On our golf trolley's telescopic mast, one fitting at the open end of the outer tube has to carry both the folding bag cradle and the clamp for the inner tube.

Measure from that end and from the mast's axis. Left and right are as seen from the front, with the mast's hinge up. The outer tube is 20 mm square with 3 mm corners. It has a 12 mm hole in front at 20 mm, for the clamp, and a 4 mm one in its left side at 43 mm, to fix the fitting.

The cradle turns on an M5 bolt at 43 mm, 30 mm in front of the axis, with a barrel 13 mm across and 17.6 mm long. It swings 90° and needs a rest 9 mm from the bolt at each end: towards the mast's hinge, and to the front. A press-in locking button, 8 × 12 mm, points right at 43 mm, 16.5 mm in front.

The clamp lever, 17.6 mm wide, turns on a 6 mm pin at 20 mm, 24 mm in front. It pushes an 11.8 mm shoe with a rubber pad through to the inner tube with about 220 N. The bag pushes the cradle with up to 100 N. Outdoors, 3,000 a year.

Cradle and lever are equally wide, so a single 18 mm slot between two cheeks takes both, with 0.4 mm of play at the cradle and, with the draft, about 0.9 mm at the lever. PA6-GF30 suits the many small features and the pins pressed into it. The collar is moulded along the mast, so sleeve and slot draw in one direction, and only the button needs a side core.

The sleeve is 52 mm long. It fits the 20 mm tube with 0.1 mm on each side at the cradle's bolt, but the draft opens this to 0.55 mm at the tube's open end, so the collar can tilt by atan(0.55/43) = 0.7° about the pin in its 4 mm hole. Closing the clamp tips it forward by this much, which moves the lever's pin 0.55 × 23/43 = 0.3 mm away from the inner tube and eases the rubber pad. The shoe must therefore be made 0.3 mm longer, or the clamp falls short of its 220 N. The cheeks are 4.6 mm thick at the cradle's bolt and, with the draft, 4.1 mm at the lever's pin. The clamp's 220 N presses on them through the 6 mm pin with 110/(4.1 × 6) = 4.5 MPa.

The cheeks' end and front faces both lie 9 mm from the cradle's bolt, so they are the rests for its two positions. A block inside the slot holds the button's sleeve.

In front of the tube the wall is about 4.4 mm thick at the clamp, and its 12 mm bore guides the shoe. The cross holes are drilled in a jig, which keeps them in line through both cheeks.

CAD program (CadQuery, mm):

```python
"""Mast collar. The origin is on the mast's axis, level with the cradle's bolt, 43 mm from the tube's open end.
x runs right, y backward, z towards the mast's hinge. MAST_LOW, LEVER_Z and CRADLE_Z are heights on the folded trolley."""

import math
import cadquery as cq

RIB = 3.2  # wall of the nylon fittings
MAST_W = 20
MAST_R = 3
MAST_LOW = 184
INNER_W = 16
COLLAR_STUD_D = 4
CRADLE_Z, CRADLE_AHEAD, CRADLE_SEAT, COLLAR_GAP, COLLAR_FRONT = 227, 30, 9, 18, 15
LEVER_Z = 204
LEVER_AHEAD = 24
PAD_D = 12
BUTTON_R = 13.5
BUTTON_SLEEVE = (8, 12)
BARREL_R = 6.5


def slope(height, degrees):
    return abs(height) * math.tan(math.radians(degrees))


def taper(x0, x1, y0, y1, corner, span, draft):
    """A rounded block that leans in from a parting at z = 0, or out if the draft is negative."""
    sections = []
    for z in (span[0], 0, span[1]):
        inset = slope(z, draft)
        section = cq.Sketch().rect(x1 - x0 - 2 * inset, y1 - y0 - 2 * inset).vertices().fillet(corner - inset).reset()
        sections.append(section.moved(cq.Location(cq.Vector((x0 + x1) / 2, (y0 + y1) / 2, z))))
    return cq.Workplane("XY").placeSketch(*sections).loft(ruled=True)


COLLAR_HALF, COLLAR_LOW, LEVER_DROP = MAST_W / 2 + 0.1 + RIB + 0.3, MAST_LOW - CRADLE_Z, LEVER_Z - CRADLE_Z


def collar_moulding():
    """The cradle lies on the cheeks' top when folded and on their front when open."""
    front, span, half = -CRADLE_AHEAD - CRADLE_SEAT, (COLLAR_LOW, CRADLE_SEAT), MAST_W / 2 + 0.1
    side = (
        cq.Workplane("YZ", origin=(-20, 0, 0))
        .polyline([(20, COLLAR_LOW), (20, CRADLE_SEAT), (front, CRADLE_SEAT), (front, -14), (front + 2, COLLAR_LOW)])
        .close()
        .extrude(40)
        .edges(cq.selectors.NearestToPointSelector((0, front, CRADLE_SEAT)))
        .fillet(CRADLE_SEAT)
        .edges(cq.selectors.NearestToPointSelector((0, front + 2, COLLAR_LOW)))
        .fillet(8)
    )
    button_hole = (
        cq.Workplane("YZ", origin=(COLLAR_HALF, BUTTON_R - CRADLE_AHEAD, 0))
        .circle(BUTTON_SLEEVE[0] / 2)
        .extrude(-BUTTON_SLEEVE[1])
    )
    return (
        taper(-COLLAR_HALF, COLLAR_HALF, front - 10, COLLAR_HALF, 5, span, 0.6)
        .intersect(side)
        .cut(taper(-half, half, -half, half, MAST_R, span, -0.6))
        .cut(taper(-COLLAR_GAP / 2, COLLAR_GAP / 2, front - 10, -COLLAR_FRONT, 1, span, -0.6))
        .union(taper(-1, COLLAR_GAP / 2 + 2, BARREL_R + 0.5 - CRADLE_AHEAD, 2 - COLLAR_FRONT, 1, (-6, 6), 0.6))  # holds the cradle's button
        .cut(button_hole)
    )


collar = collar_moulding()
for y, z, d, depth in (
    (-CRADLE_AHEAD, 0, 5.2, 2 * COLLAR_HALF),
    (-LEVER_AHEAD, LEVER_DROP, 6, 2 * COLLAR_HALF),
    (0, 0, COLLAR_STUD_D, RIB + 1),
):
    collar = collar.cut(cq.Workplane("YZ", origin=(-COLLAR_HALF, y, z)).circle(d / 2).extrude(depth))

pad_hole = (
    cq.Workplane("XZ", origin=(0, -COLLAR_FRONT, LEVER_DROP))
    .circle(PAD_D / 2)
    .extrude(-(COLLAR_FRONT - INNER_W / 2))
)

result = collar.cut(pad_hole)
```
